One strap closes the lower end of a brace's shin wrap, above the ankle.

- The wrap there is a cone with an 8° half angle, wider upward, and an outer radius of 49 mm at the strap's middle, 70 mm above the ankle.
- A metal plate up to 27 mm either side of the centre line covers the front and must stay clear.
- Another strap starts 90 mm above the ankle.
- The strap runs through a ladder buckle for 25 mm webbing, behind the leg.
- One end is sewn to the wrap. The other must be set by a therapist with one hand, again and again.
- Pull: 100 N, if this strap alone held the leg against 200 N.
- 100 a year, washable.

The buckle asks for 25 mm webbing, and one-handed setting asks for hook and loop, so this is a cut length of hook-and-loop webbing 1.5 mm thick. At 100 N it carries 100 ÷ (25 × 1.5) = 2.7 MPa.

At the back of the leg it lies from 48 to 73 mm above the ankle, and it climbs from there to both ends, where it lies from 67 to 93 mm. It goes round for 272°, about 238 mm. Both ends stop 44° from the front, 34 to 36 mm from the centre line, so they lie beside the metal plate and can be reached without loosening it. They are cut 19° off square, so that they stand upright there.

That is the line that straight webbing takes on this cone. If both edges kept their height all the way round, the upper edge would have to be 25 × tan 8° × 4.75 = 17 mm longer than the lower, or 7%, and the weave doesn't give that much. So the sewn end slopes up toward the front at 19°.

The strap above is still level in the model, and its ends clear this strap by only 1.6 mm. It needs the same kind of line, which is asked of its designer: 8 mm lower at the back and 8 mm higher at its ends. That leaves 9 mm between the two. The buckle must come 8 mm down from the level strap's height and tilt 7° with this strap, which is asked of the assembly's designer.

The part in build123d (millimetres):

```python
"""Lower ankle strap."""

import math
from build123d import *

SIDES = (-1, 1)
LOWER_FRAME_X = (72, 77)
STRUT_X = (72, 76)
WRAP_SCREWS_Z = (-335, -300)
WRAP = 3
WEBBING = 1.5
STAY = 2
CUFF, HUNG_CUFF, LINER, LINER_LAP, CUFF_SINK = 2, 5, 3, 3, 0.5  # stiff cuffs inside the wraps; those that hang from the middle are thick
FRONT_BOSS_D, SIDE_BOSS_D, BOSS_FLARE = 12, 13, 1.5
THIGH_CONE = (63, 5.5)
THIGH_WRAP = [(-179.5, 135, 282), (-80, 42, 304), (0, 80, 318), (80, 42, 304), (179.5, 135, 282)]
THIGH_STUDS = [(-22, 262), (22, 262), (-90, 73), (90, 73)]  # (turn, z)
TOP_CUFF = [(-40, 246, 278), (-22, 240, 284), (22, 240, 284), (40, 246, 278)]
KNEE_CUFF = [(-101, 61, 85), (-80, 58, 94), (0, 85, 130), (80, 58, 94), (101, 61, 85)]
THIGH_STRAP = [(40, 258, 283), (210, 254, 279)]
CALF_CONE = (64.2, -1.8)
CALF_WRAP = [(-179.5, -186, -122), (-90, -186, -44), (0, -186, -30), (90, -186, -44), (179.5, -186, -122)]
CALF_STUD_Z = -62
CALF_CUFF = [(-101, -74, -51), (-80, -82, -48), (0, -80, -35), (80, -82, -48), (101, -74, -51)]
CALF_BAND = [(100, -172, -128), (218, -172, -128)]
ANKLE_CONE, ANKLE_Z = (39, 8), -400
ANKLE_WRAP = [(-179.5, 8, 185), (-90, 0, 190), (0, 20, 195), (90, 0, 190), (179.5, 8, 185)]
ANKLE_CUFF = [(-45, 49, 105), (-20, 44, 110), (20, 44, 110), (45, 49, 105)]
SUSPENSION = [(-95, 158, 186), (0, 48, 74), (95, 158, 186)]
STRAP_TURN, STRAP_WIDE, STRAP_Z = 52, 25, (58, 90)
STRAP_DIP = 10  # the lower ankle strap lies this much lower at the back, and climbs to its ends
CALF_STRAP = [(98, 150, 175), (262, 150, 175)]
STAY_ROWS = [(-17, 18, 180), (0, 14, 184), (17, 18, 180)]


def sin(angle):
    return math.sin(math.radians(angle))


def cos(angle):
    return math.cos(math.radians(angle))


def tan(angle):
    return math.tan(math.radians(angle))


def spot(x, f, z):
    return Vector(x, -f, z)


def across(x, point, way):
    """A place on a side outline, with its z along x."""
    return Plane(spot(x, *point), x_dir=(0, -1, 0), z_dir=(way, 0, 0)).location


def on_cone(cone, turn, z, lift=0):
    radius = cone[0] + z * tan(cone[1]) + lift * cos(cone[1])
    return Vector(radius * sin(turn), -radius * cos(turn), z - lift * sin(cone[1]))


def cone_place(cone, turn, z, lift=0):
    """A place on a cone, with its z pointing away from the leg."""
    return Plane(on_cone(cone, turn, z, lift), x_dir=(cos(turn), sin(turn), 0), z_dir=on_cone(cone, turn, z, 1) - on_cone(cone, turn, z)).location


def edges_at(rows, turn):
    """A wrap's lower and upper edge, eased from row to row."""
    a, b = next((a, b) for a, b in zip(rows, rows[1:]) if turn <= b[0] + 1e-6)
    share = (1 - cos(180 * (turn - a[0]) / (b[0] - a[0]))) / 2
    return [u + (v - u) * share for u, v in zip(a[1:], b[1:])]


def make_band(cone, rows, lift, thick, holes=()):
    """Flat stock laid round a cone."""
    first, last = rows[0][0], rows[-1][0]
    count = max(math.ceil((last - first) / 6), 16)
    sections = []
    for turn in (first + (last - first) * k / count for k in range(count + 1)):
        low, high = edges_at(rows, turn)
        sections.append(Wire.make_polygon([on_cone(cone, turn, z, h) for z, h in ((low, lift), (low, lift + thick), (high, lift + thick), (high, lift))]))
    with BuildPart() as band:
        add(Solid.make_loft(sections))
        for turn, z, d in holes:
            with Locations(cone_place(cone, turn, z, lift + thick / 2)):
                Cylinder(d / 2, thick + 3, mode=Mode.SUBTRACT)
    return band.part


ANKLE_HOLES = [(0, (z - ANKLE_Z - ANKLE_CONE[0] * sin(ANKLE_CONE[1])) * cos(ANKLE_CONE[1])) for z in WRAP_SCREWS_Z]


def side_boss(cone, turn, z, frame_x):
    """A cuff's boss along x, up to the frame's side: its place under the screw's head, its diameter and its length."""
    s, x = turn // 90, on_cone(cone, 90, z, -WRAP - CUFF).X + CUFF_SINK
    return across(s * x, (0, z), s), SIDE_BOSS_D, frame_x - x


def front_boss(cone, turn, z, frame_lift):
    return cone_place(cone, turn, z, CUFF_SINK - WRAP - HUNG_CUFF), FRONT_BOSS_D, frame_lift + WRAP + HUNG_CUFF - CUFF_SINK


def lapped(rows):
    """A liner reaches over its cuff's edges."""
    return [(turn + math.copysign(LINER_LAP, turn) * (k in (0, len(rows) - 1)), low - LINER_LAP, high + LINER_LAP) for k, (turn, low, high) in enumerate(rows)]


def straight(cone, turns, *edges):
    """Rows of webbing that lies straight on a cone, from the heights of its edges at the back."""
    apex = cone[0] / tan(cone[1])  # the cone's point is this far below z = 0
    return [(turn, *((z + apex) / cos((turn - 180) * sin(cone[1])) - apex for z in edges)) for turn in turns]


CALF_STUDS = [(s * 90, CALF_STUD_Z) for s in SIDES]
CUFFS = {
    "top": (THIGH_CONE, TOP_CUFF, HUNG_CUFF, [front_boss(THIGH_CONE, *at, 0) for at in THIGH_STUDS[:2]]),
    "knee": (THIGH_CONE, KNEE_CUFF, CUFF, [side_boss(THIGH_CONE, *at, STRUT_X[0]) for at in THIGH_STUDS[2:]]),
    "calf": (CALF_CONE, CALF_CUFF, CUFF, [side_boss(CALF_CONE, *at, LOWER_FRAME_X[0]) for at in CALF_STUDS]),
    "ankle": (ANKLE_CONE, ANKLE_CUFF, HUNG_CUFF, [front_boss(ANKLE_CONE, *at, WEBBING) for at in ANKLE_HOLES]),
}
FRONT_HOLE, SIDE_HOLE = (d + 2 * BOSS_FLARE for d in (FRONT_BOSS_D, SIDE_BOSS_D))
BANDS = {
    **{f"{name} liner": (cone, lapped(rows), -WRAP - thick - LINER, LINER, []) for name, (cone, rows, thick, _) in CUFFS.items()},
    "thigh wrap": (THIGH_CONE, THIGH_WRAP, -WRAP, WRAP, [(*at, FRONT_HOLE if k < 2 else SIDE_HOLE) for k, at in enumerate(THIGH_STUDS)]),
    "thigh strap": (THIGH_CONE, THIGH_STRAP, 0, WEBBING, []),
    "upper shin wrap": (CALF_CONE, CALF_WRAP, -WRAP, WRAP, [(*at, SIDE_HOLE) for at in CALF_STUDS]),
    "calf band": (CALF_CONE, CALF_BAND, 0, WEBBING, []),
    "lower leg wrap": (ANKLE_CONE, ANKLE_WRAP, -WRAP, WRAP, [(*at, FRONT_HOLE) for at in ANKLE_HOLES]),
    "suspension strap": (ANKLE_CONE, SUSPENSION, 0, WEBBING, [(*ANKLE_HOLES[0], FRONT_BOSS_D + 1)]),
    "calf strap": (ANKLE_CONE, CALF_STRAP, 0, WEBBING, []),
    "lower ankle strap": (ANKLE_CONE, straight(ANKLE_CONE, range(STRAP_TURN - 8, 369 - STRAP_TURN), STRAP_Z[0] - STRAP_DIP, STRAP_Z[0] - STRAP_DIP + STRAP_WIDE), 0, WEBBING, []),
    "upper ankle strap": (ANKLE_CONE, [(turn, STRAP_Z[1], STRAP_Z[1] + STRAP_WIDE) for turn in (STRAP_TURN + 8, 352 - STRAP_TURN)], 0, WEBBING, []),
    "stay": (ANKLE_CONE, STAY_ROWS, -WRAP - STAY, STAY, []),
}

result = make_band(*BANDS['lower ankle strap'])
```
